- Houses the board where a router's cables meet, on the flat rear of its frame. It must keep dust out and be part of the earth path.
- Frame: a vertical and a horizontal 8 mm slot, both for M6 nuts, at one height. The horizontal one starts 67.5 mm beside the vertical one's centre.
- Board: 144 × 62 × 1.6 mm. From its centre, 3.2 mm holes for supports at (45, −26), (−33, −26), (62, 26) and (−50, 26). It needs 8 mm to the box's mounting face.
- A 25-pole D-sub socket faces out at the board's −x end, centred, 6.25 mm above the board; its jack screws are 47.04 mm apart.
- Five round panel sockets face down, at x = −46, −20, 6, 32 and 58: M12, M8, M16, M8, M12.
- A flat lid rests 25 mm above the board on pillars, with a soft seal.
- 100 a year.

The box is a tray of 160 × 80 mm with four folded walls, laser-cut from 1.5 mm 5052-H32. All openings are cut in the flat sheet, so the D-sub window and the five round holes need no second operation. The sheet stays bare, because the earth runs through sockets, standoffs and mounting screws.

The round sockets sit in the lower wall, where chips do not fall into them. Their holes are 0.3 mm larger than the threads. Their centres are 15 mm from the mounting face, which leaves room for the M16 nut.

The walls are 32.6 mm high. The lid lies at 34.6 mm on its pillars, so 2 mm remains for the seal. At the corners the long walls cover the ends of the short ones with a 0.2 mm gap, above a relief for the bends. A bead of sealant must close both at all four corners, or dust gets in. Two 6.6 mm holes, 97.5 mm apart, reach one slot each.

CAD program (build123d, mm):

```python
"""Junction box. The origin is the middle of the tray on its mounting face; z points to the lid and -y down. The board's centre lies at (-6, 3)."""

from build123d import *

CLEAR = {3: 3.4, 4: 4.5, 5: 5.5, 6: 6.6, 8: 9.0}
PLATE = 10
CELL = 45
HALF = CELL / 2
OPENING = 470
POST_L = 130
FOOT_H = 60
TOP = FOOT_H + POST_L
SLOT_LO = TOP - CELL - HALF
SIDE_X = OPENING / 2 + HALF
SHEET = 1.5
BOARD_T = 1.6
BOARD_Z = 8
STANDOFF_D, PILLAR_L = 4.2, 25
GASKET_T = 3
GASKET_SQUEEZE = 1
BOX, BOX_AT = (160, 80, BOARD_Z + BOARD_T + PILLAR_L - GASKET_T + GASKET_SQUEEZE), (245, 132)  # its size; its middle on the rear of the frame, from the frame's middle and from the floor
CORNER_GAP = 0.2
CORNER_RELIEF = 4
BOX_BOLTS = [(x, SLOT_LO - BOX_AT[1]) for x in (40, BOX_AT[0] - SIDE_X - CELL)]  # into the horizontal and into the vertical slot
PORTS, PORT_SIZES, PORT_Z = [-52, -26, 0, 26, 52], [12, 8, 16, 8, 12], 15  # round sockets for Y motor, X switch, head, Y switch and X motor
PORT_PLAY = 0.3
BOARD_HOLES = [(-39, -23), (39, -23), (-56, 29), (56, 29)]
DSUB_Y, DSUB_FLANGE, DSUB_WINDOW = 3, (53, 12.5), (40.6, 9.8)  # D-sub 25, IEC 60807-3
DSUB_BOLTS = 47.04
JACK_HOLE = 3.2
UP = (0, 0, 1)
FRONT = (0, -1, 0)


def at(origin, z=UP, x=None):
    return Plane(origin=origin, x_dir=x, z_dir=z).location


def on_top(points, z=PLATE):
    return Locations(*[(x, y, z) for x, y in points])


def rounded(corners):
    """A plate's outline through (x, y, radius) corners."""
    with BuildSketch() as outline:
        Polygon(*[(x, y) for x, y, _ in corners], align=None)
        for x, y, radius in corners:
            if radius:
                fillet(outline.vertices().sort_by_distance((x, y, 0))[0], radius)
    return outline.sketch


DSUB_Z = BOARD_Z + BOARD_T + DSUB_FLANGE[1] / 2
JACKS = [(DSUB_Y + s * DSUB_BOLTS / 2, DSUB_Z) for s in (1, -1)]
WALL_ENDS = (BOX[0] / 2, BOX[1] / 2 - SHEET - CORNER_GAP)  # the long walls cover the edges of the short ones

length, width, height = BOX
with BuildPart() as tray:
    for plane, span, run, end in ((Plane.XZ, length, width, WALL_ENDS[1]), (Plane.YZ, width, length, WALL_ENDS[0])):
        outer, inner = span / 2, span / 2 - SHEET
        with BuildSketch(plane):
            add(rounded([(-outer, height, 0), (-outer, 0, 2 * SHEET), (outer, 0, 2 * SHEET), (outer, height, 0),
                         (inner, height, 0), (inner, SHEET, SHEET), (-inner, SHEET, SHEET), (-inner, height, 0)]))
        extrude(amount=run / 2 - 2 * SHEET, both=True)
        with BuildSketch(plane), Locations(*[(s * (outer - SHEET / 2), CORNER_RELIEF) for s in (1, -1)]):
            Rectangle(SHEET, height - CORNER_RELIEF, align=(Align.CENTER, Align.MIN))
        extrude(amount=end, both=True)
    with on_top(BOX_BOLTS, SHEET):
        Hole(CLEAR[6] / 2)
    with on_top(BOARD_HOLES, SHEET):
        Hole(STANDOFF_D / 2)
    for x, d in zip(PORTS, PORT_SIZES):
        with Locations(at((x, -width / 2, PORT_Z), FRONT)):
            Hole((d + PORT_PLAY) / 2, SHEET)
    with BuildSketch(Plane.YZ.offset(-length / 2)):
        with Locations((DSUB_Y, DSUB_Z)):
            RectangleRounded(*DSUB_WINDOW, 2)
        with Locations(*JACKS):
            Circle(JACK_HOLE / 2)
    extrude(amount=SHEET, mode=Mode.SUBTRACT)

result = tray.part
```
